Design the cover for the far side of a robot arm's link, where it closes over the wrist drive. Datum: x along the link from its elbow axis, z along the joint axes from the middle plane, y towards the handle.

- Wrist drive: axis at x 350, 98 mm across. Its highest plug reaches z 51.6, and that plug's own cable z 52.4; a 4 mm cable and a 2 mm lead climb to lower plugs from inside the link.
- The wrist turns ±110° about that axis. Its arm lies below z -19, and its barrel stays 54 mm away.
- The next cover meets this one at x 167, the near one at z 0. The near one ends in a vee, from x 293.5 at y 0 to x 280 at the link's sides; past it, this cover's sides go on down. The covers' outside is 74 (y) x 66 (z), with 9 mm bevels.
- Threads: M3 in the frame at x 218, y ±15, z 15; M2.5 in the drive's rim at y 49, z -9.
- A handle's leg, 12 x 20 mm, comes out at x 218.
- It sheds rain and carries no load. One per robot, 20 a year.

With 20 a year and a drum, a hump and deep bosses in one shell, I sinter it in PA12: no tool, no draft. It is dyed black.

The drum follows from its neighbours. The drive's 98 mm, 1 mm of air all round and a 2 mm wall make 104 mm, which passes the wrist's barrel with 2 mm to spare. Its end stands at z 55, 1.4 mm of air and the wall above the highest plug; over that plug's cable the air is 0.6 mm. Its lower rim at z -18 leaves 1 mm over the turning arm.

A hump 46 mm wide blends the drum into the link, and the cable and the lead climb under it. The link's own wall is 2.5 mm. Two bosses reach down to the frame and sink the screw heads, with 2.5 mm of nylon under each. A third screw goes through a pad in the drum's wall that bridges the air gap to the drive's rim. Its head stands proud where the wrist's barrel sweeps past, so it must be a button head: 1.4 mm high, it leaves 0.6 mm, while a cap head of 2.5 mm would strike. The handle's leg has 0.5 mm of play in its notch.

The model, in CadQuery:

```python
"""Upper drum."""

import math
import cadquery as cq

LINK = 350  # pitch axis to pitch axis
WRIST_FACE = -37
PITCH_RANGE = 110
CLEARANCE = {2.5: 2.9, 3: 3.4, 4: 4.5, 5: 5.5}

JOINT_D = 98
RIM_SCREW_Z = 28
LINK_DEPTH, LINK_WIDTH, LINK_BEVEL, LINK_WALL = 74, 66, 9, 2.5
SEAM = 0.4  # between two covers
UPPER_SEAM = 167
DRUM_D = 104
DRUM_WALL = 2
DRUM_NEAR = -18
DRUM_FAR = 55
WRIST_GUSSET = (46, 48, 104)
VEE_TIP = 56.5  # the near covers end in a vee, which clears the wrist's arm
HANDLE_POSTS = (126, 218)
HANDLE_LEG = 12
HANDLE_W = 20
BOSS_D, BOSS_BORE, BOSS_FLOOR = 10, 6.5, 2.5
BEAM_W = 50
BEAM_T = 30
SCREW_Y = 15
DRUM_PAD = 7


def link_body(start, end, wall=0):
    """The outside of a link, or with a wall the room in it."""
    y, z, bevel = LINK_DEPTH / 2 - wall, LINK_WIDTH / 2 - wall, LINK_BEVEL - 0.6 * wall
    half = [(y - bevel, -z), (y, bevel - z), (y, z - bevel), (y - bevel, z)]
    return (
        cq.Workplane("YZ", origin=(start, 0, 0))
        .polyline(half + [(-a, -b) for a, b in half])
        .close()
        .extrude(end - start)
        .edges("|X")
        .fillet(7 - wall)
    )


def drum_body(x, near, far, wall=0):
    return (
        cq.Workplane("XY", origin=(x, 0, near))
        .circle(DRUM_D / 2 - wall)
        .extrude(far - wall - near)
        .faces(">Z")
        .edges()
        .fillet(4 - wall)
    )


def gusset(x, size, wall=0):
    """From a drum at x down to the link's far side; the bus cable runs under it."""
    (wide, top, foot), face = size, LINK_WIDTH / 2 - 1 - wall
    outline = [(30, 20), (foot - 3 * wall, 20), (foot - 3 * wall, face), (DRUM_D / 2 + 8, top - wall), (30, top - wall)]
    return (
        cq.Workplane("XZ")
        .polyline([(x - a, z) for a, z in outline])
        .close()
        .extrude(wide / 2 - wall, both=True)
        .edges()
        .filter(lambda edge: edge.Center().z > face + 1 and abs(edge.Center().y) > 1)
        .fillet(3 - wall)
    )


def beyond_vee(x):
    """The near half of the link, up to the vee that the arm of a wrist at x sweeps up to."""
    reach = LINK_DEPTH
    tip = x - VEE_TIP
    flank = tip - reach * math.tan(math.radians(PITCH_RANGE - 90))
    return (
        cq.Workplane("XY", origin=(0, 0, SEAM / 2))
        .polyline([(0, -reach), (flank, -reach), (tip, 0), (flank, reach), (0, reach)])
        .close()
        .extrude(-reach)
    )


x = LINK
span = (UPPER_SEAM + SEAM / 2, x)
screws = [(HANDLE_POSTS[1], SCREW_Y), (HANDLE_POSTS[1], -SCREW_Y)]

below_drum = cq.Workplane("XY", origin=(x / 2, 0, DRUM_NEAR)).rect(2 * LINK, DRUM_D).extrude(-LINK_WIDTH)

cover = (
    link_body(*span)
    .cut(below_drum)
    .cut(beyond_vee(x))
    .union(drum_body(x, DRUM_NEAR, DRUM_FAR))
    .union(gusset(x, WRIST_GUSSET))
    .cut(link_body(*span, LINK_WALL))
    .cut(drum_body(x, DRUM_NEAR, DRUM_FAR, DRUM_WALL))
    .cut(gusset(x, WRIST_GUSSET, DRUM_WALL))
)

# A cover's bosses stand on the frame, with the screws' heads sunk in them
frame = cq.Workplane("XY", origin=(0, 0, BEAM_T / 2)).pushPoints(screws)
boss_floor = cq.Workplane("XY", origin=(0, 0, BEAM_T / 2 + BOSS_FLOOR)).pushPoints(screws)
cover = (
    cover.union(frame.circle(BOSS_D / 2).extrude(LINK_WIDTH / 2 - 1 - BEAM_T / 2))
    .cut(frame.circle(CLEARANCE[3] / 2).extrude(BOSS_FLOOR))
    .cut(boss_floor.circle(BOSS_BORE / 2).extrude(60))
)

# A pad in the wall of a drum, with the hole for the screw that holds it there
rim = cq.Workplane("XZ", origin=(x, JOINT_D / 2, WRIST_FACE + RIM_SCREW_Z))
cover = cover.union(rim.circle(DRUM_PAD / 2).extrude(-(DRUM_D - JOINT_D) / 2)).cut(
    rim.circle(CLEARANCE[2.5] / 2).extrude(-DRUM_D)
)

# Way for the handle's leg
notch = (
    cq.Workplane("XZ", origin=(HANDLE_POSTS[1], BEAM_W / 2, 0))
    .rect(HANDLE_LEG + 1, HANDLE_W + 1)
    .extrude(-(LINK_DEPTH / 2 - BEAM_W / 2))
    .edges("|Y")
    .fillet(3)
)

result = cover.cut(notch)
```
